- Carries 0.4 m³/h of air from a small valve down to a port on the end of a vacuum pump.
- Datum: centre of the banjo eye on that port; x left, y up, mm. Everything lies in one upright plane.
- Banjo eye: steel, free to swivel about the port before it is tightened. Its socket, for 6 mm tube, runs from 9 to 16 from the centre.
- Valve block: brass, with a socket for 6 mm tube, 9 deep. The mouth faces down at x 54.4, y 121.2.
- Both ends are brazed.
- Some hot oil may be blown up the pipe and should run back by itself.
- 1,500 a year.

Copper tube, 6 × 1, bends cold and brazes readily to both steel and brass. Its 4 mm bore passes the air at 0.4 / 3,600 / 12.6 × 10⁻⁶ = 9 m/s, which is easy going over so short a run.

One bend is enough. The pipe leaves the eye at 25° above level, then turns 65° to stand upright under the valve block. It therefore falls toward the port over its whole length, and oil drains back.

The bend has a radius of 12, twice the tube's diameter. The straight parts beyond it, about 43 and 97 mm, are far longer than the sockets, so both ends enter squarely.

The part in build123d (millimetres):

```python
"""Ballast pipe, about the centre of its banjo eye: the brief's x runs toward -X here, and its y is Z."""

from collections import namedtuple
from math import cos, radians, sin, tan
from build123d import *

Z = Vector(0, 0, 1)
Holes = namedtuple("Holes", "at out depth d pitch", defaults=[0])  # mouths, and the way they face; tapped if they have a pitch


def polar(r, angle, about=(0, 0)):
    return about[0] + r * cos(radians(angle)), about[1] + r * sin(radians(angle))


def level(z, points=((0, 0),)):
    return [(x, y, z) for x, y in points]


AXIS_Z = 130
STAGE_Y = 158
STAGE_L = 90
END = STAGE_L / 2
COVER_T = 14
CELL_PORT = polar(57, 252)
BALLAST_X = -72
BALLAST_Z = 223
HOLDER_H = 26
HOLDER_WAY = [Holes(level(-HOLDER_H), -Z, *size) for size in ((9, 6.1), (HOLDER_H / 2, 4))]
PIPE_D, PIPE_WALL, PIPE_BEND, PIPE_FALL, EYE_T, EYE_SOCKET, COPPER_T = 6, 1, 12, 25, 10, 9, 1.5
EYE_OFF = COPPER_T + EYE_T / 2
PIPE_PLANE = END + COVER_T + EYE_OFF


def riser(y, x, z):
    """A line from the cell port out to x, then up to z."""
    port = Vector(CELL_PORT[0], y, AXIS_Z + CELL_PORT[1])
    return [port, Vector(x, y, port.Z + (port.X - x) * tan(radians(PIPE_FALL))), Vector(x, y, z)]


BALLAST_RUN = riser(STAGE_Y - PIPE_PLANE, BALLAST_X, BALLAST_Z - HOLDER_H + HOLDER_WAY[0].depth + EYE_SOCKET)


def pipe_line(run):
    """A run without what the fittings take at its ends, about its first eye."""
    first, last = (a + (b - a).normalized() * EYE_SOCKET for a, b in (run[:2], run[:-3:-1]))
    return [point - run[0] for point in (first, *run[1:-1], last)]


run = BALLAST_RUN

line = pipe_line(run)
with BuildPart() as p:
    with BuildLine():
        FilletPolyline(*line, radius=PIPE_BEND)
    with BuildSketch(Plane(line[0], z_dir=line[1] - line[0])):
        Circle(PIPE_D / 2)
        Circle(PIPE_D / 2 - PIPE_WALL, mode=Mode.SUBTRACT)
    sweep()

result = p.part
```
